- Carries one side of a 27 V DC power circuit through the insulating base of a sealed contactor, from an outside wire to a fixed contact.
- Current: 40 A continuous, and 400 A for 20 ms in a fault.
- Datum: the base's inner face. The slot through the base is 6.6 x 1.31 mm, and the base is 3.9 mm thick there. The part must not shift in or out.
- Outside: 10 mm² stranded wire, pressed oval and soldered by hand. Stay below the mounting studs' tips, 15.5 mm above the datum.
- Inside: a silver rivet contact, 4.5 mm head and 2 mm shank, centred on the slot 4 mm below the datum. It is pressed square to the slot's long side with 2.8 N.
- A moving carrier passes 6.7 mm below the datum.
- 120,000 a year.

The lug has to carry 40 A through a narrow slot and hold a contact steady. It is a flat copper strip, pierced and blanked in a progressive die and silvered for soldering.

At 6.5 x 1.21 mm it has 7.9 mm² of copper, or 40/7.9 = 5.1 A/mm². Brass of that size would give over three times the heat.

The eye is 3.6 x 5 mm for the oval wire, with 1.45 mm of metal round its sides and top. Solder and wire help to carry the current there.

Two ears, 7.9 mm across, seat on the base's inner face and stop the lug coming out. Barbs split from the edges 3.9 mm higher stop it going in. Their notches leave 5.8 x 1.21 = 7.0 mm², or 5.7 A/mm².

The contact force bends the strip by only 2.8 x 4/1.59 = 7 MPa at the base. The inner end stops 6.4 mm down, 0.3 mm clear of the carrier.

The model, in FreeCAD:

```python
"""Main lug."""

import FreeCAD as App
import Part
from FreeCAD import Vector

CAN_H = 43.3
RIM_GAP = 0.2
SPIGOT_H = 1.5
FLANGE_H = 2
PLINTH_H = 0.4
BASE_Z = CAN_H + RIM_GAP - SPIGOT_H
FACE_H = SPIGOT_H + FLANGE_H
MAIN_T, MAIN_W, MAIN_TOP = 1.21, 6.5, 12.8
MAIN_EYE = (3.6, 5)
LUG_END = 2.4
KEY_OUT, KEY_H, KEY_R = 0.7, 1.3, 0.3  # ears that seat a lug on the base's inner face
BARB_OUT, BARB_H = 0.35, 0.7  # staked out of a lug's edges once it is home
CONTACT_Z = 38
TIP_SHANK_D = 2
CONTACT_DROP = BASE_Z - CONTACT_Z
MAIN_LUG = (MAIN_T, MAIN_W, MAIN_TOP, MAIN_EYE, CONTACT_DROP, TIP_SHANK_D)


def flat_lug(t, w, top, eye, drop, hole_d):
    """A lug with a solder eye outside, and two ears and a hole at drop inside."""
    eye_w, eye_l = eye
    x = -t / 2
    bottom = -drop - LUG_END
    shoulder = top - w / 2

    a, b = Vector(x, -w / 2, bottom), Vector(x, w / 2, bottom)
    c, d = Vector(x, w / 2, shoulder), Vector(x, -w / 2, shoulder)
    outline = Part.Wire([
        Part.makeLine(a, b),
        Part.makeLine(b, c),
        Part.Arc(c, Vector(x, 0, top), d).toShape(),
        Part.makeLine(d, a),
    ])
    body = Part.Face(outline).extrude(Vector(t, 0, 0))
    corners = [e for e in body.Edges
               if e.BoundBox.XLength > t / 2 and e.CenterOfMass.z < bottom + 0.01]
    body = body.makeFillet(LUG_END, corners)

    key_w = w + 2 * KEY_OUT
    ears = Part.makeBox(t, key_w, KEY_H, Vector(x, -key_w / 2, -KEY_H))
    ears = ears.makeFillet(KEY_R, [e for e in ears.Edges if e.BoundBox.XLength > t / 2])

    eye_top = top - (w - eye_w) / 2
    eye_bottom = eye_top - eye_l
    low, high = eye_bottom + eye_w / 2, eye_top - eye_w / 2
    a, b = Vector(x, -eye_w / 2, low), Vector(x, eye_w / 2, low)
    c, d = Vector(x, eye_w / 2, high), Vector(x, -eye_w / 2, high)
    slot = Part.Wire([
        Part.Arc(a, Vector(x, 0, eye_bottom), b).toShape(),
        Part.makeLine(b, c),
        Part.Arc(c, Vector(x, 0, eye_top), d).toShape(),
        Part.makeLine(d, a),
    ])
    solder_eye = Part.Face(slot).extrude(Vector(t, 0, 0))
    hole = Part.makeCylinder(hole_d / 2, t, Vector(x, 0, -drop), Vector(1, 0, 0))

    return body.fuse(ears).cut(solder_eye).cut(hole).removeSplitter()


blank = flat_lug(*MAIN_LUG)
t = MAIN_T
w = MAIN_W
z = FACE_H + PLINTH_H

terminal = blank
for out, foot in ((BARB_OUT, z), (-BARB_OUT, z + BARB_H)):
    corner = Vector(-t / 2, w / 2, foot)
    triangle = Part.makePolygon([
        corner,
        corner + Vector(0, out, 0),
        corner + Vector(0, 0, BARB_H),
        corner,
    ])
    barb = Part.Face(triangle).extrude(Vector(t, 0, 0))
    barbs = [barb, barb.mirror(Vector(0, 0, 0), Vector(0, 1, 0))]
    terminal = terminal.fuse(barbs) if out > 0 else terminal.cut(barbs)

result = terminal.removeSplitter()
Part.show(result)
```
